- Keeps a drone's battery in its cradle, on the right side. Opened and shut by a gloved finger; 120 a year.
- Datum: pivot on the cradle's rear face, seen from behind. 0° points left to the battery; angles run the way it opens, up and over to the right; mm.
- Battery: its side is 7 from the pivot, its rear face level with the cradle's. Shut, the latch must cover it; after 90° it must be clear.
- Pivot: bush 5 across and 5 long under a 9 mm washer, with a wave spring that needs 1.0 of that length.
- Stop: a lug on the cradle from 200 to 220°, radius 5.9 to 9.5.
- Detent: a sprung 3 mm ball, 6.5 above the pivot, standing out 0.8.
- In a knock the battery pushes back with 25 N.

The bush and spring leave 4 mm, so that is the thickness. The tab is 7 mm wide and reaches 12.5 mm from the pivot, covering 5.5 mm of the battery. With 25 N some 5.5 mm outside the washer, it sees 25 × 5.5 / 18.7, about 7 MPa, which PA12 bears easily. A pull above the spring's force first flattens the spring, so the battery can shift by a millimetre or so.

Two shoulders on the hub meet the lug, one when shut and one after 90°. They are shaped so that nothing overhangs the battery when the latch is open. Two dimples, 0.6 mm deep and 90° apart, catch the ball at either end.

The tab's leading edge has a 0.8 mm ramp underneath. It draws in a battery that is not quite home. A rib 3 mm high gives the glove something to push.

Shoulders, dimples and ramp would need a mould of their own for 120 pieces, so it is printed in nylon powder.

CAD program (CadQuery, mm):

```python
"""Latch right."""

import math
import cadquery as cq

LATCH_REACH = 9
LATCH_T = 4
LATCH_TURN = 90
LATCH_BUSH, LATCH_LUG = (5, 5), (200, 220)  # the lug's angles from the shut tab
DETENT_R = 6.5
BALL_D = 3
DIMPLE = 0.6


def sector(inner, outer, first, last):
    def at(radius, angle):
        a = math.radians(angle)
        return radius * math.cos(a), radius * math.sin(a)

    middle = (first + last) / 2
    return (
        cq.Workplane("XY")
        .moveTo(*at(inner, first))
        .lineTo(*at(outer, first))
        .threePointArc(at(outer, middle), at(outer, last))
        .lineTo(*at(inner, last))
        .threePointArc(at(inner, middle), at(inner, first))
        .close()
        .extrude(LATCH_T)
    )


def make_latch_left():
    """It opens upward, between two stops on the cradle's lug, and a sprung ball holds it at either."""
    tab = cq.Workplane("XY").center(LATCH_REACH / 2, 0).slot2D(LATCH_REACH + 7, 7).extrude(LATCH_T)
    latch = (
        cq.Workplane("XY")
        .circle(5.5)
        .extrude(LATCH_T)
        .union(tab)
        .union(sector(4, DETENT_R + 2.5, 0, LATCH_LUG[0] - LATCH_TURN))
        .union(sector(4, 7.4, LATCH_LUG[1], LATCH_LUG[1] + 22))
    )
    # a ramp under the leading edge draws the pack home
    ramp = (
        cq.Workplane("YZ")
        .polyline([(-3.5, 0), (-2, 0), (-3.5, 0.8)])
        .close()
        .extrude(2 * LATCH_REACH)
    )
    bore = cq.Workplane("XY").circle((LATCH_BUSH[0] + 0.4) / 2).extrude(LATCH_T)
    dimples = (
        cq.Workplane("XY", origin=(0, 0, DIMPLE - BALL_D / 2))
        .polarArray(DETENT_R, 0, LATCH_TURN, 2)
        .sphere(BALL_D / 2, combine=False)
    )
    # finger rib
    rib = cq.Workplane("XY", origin=(5.5, -1, LATCH_T)).box(LATCH_REACH + 2 - 5.5, 2, 3, centered=False)
    return latch.cut(ramp).cut(bore).cut(dimples).union(rib)


part = make_latch_left()

result = part.mirror("YZ")
```
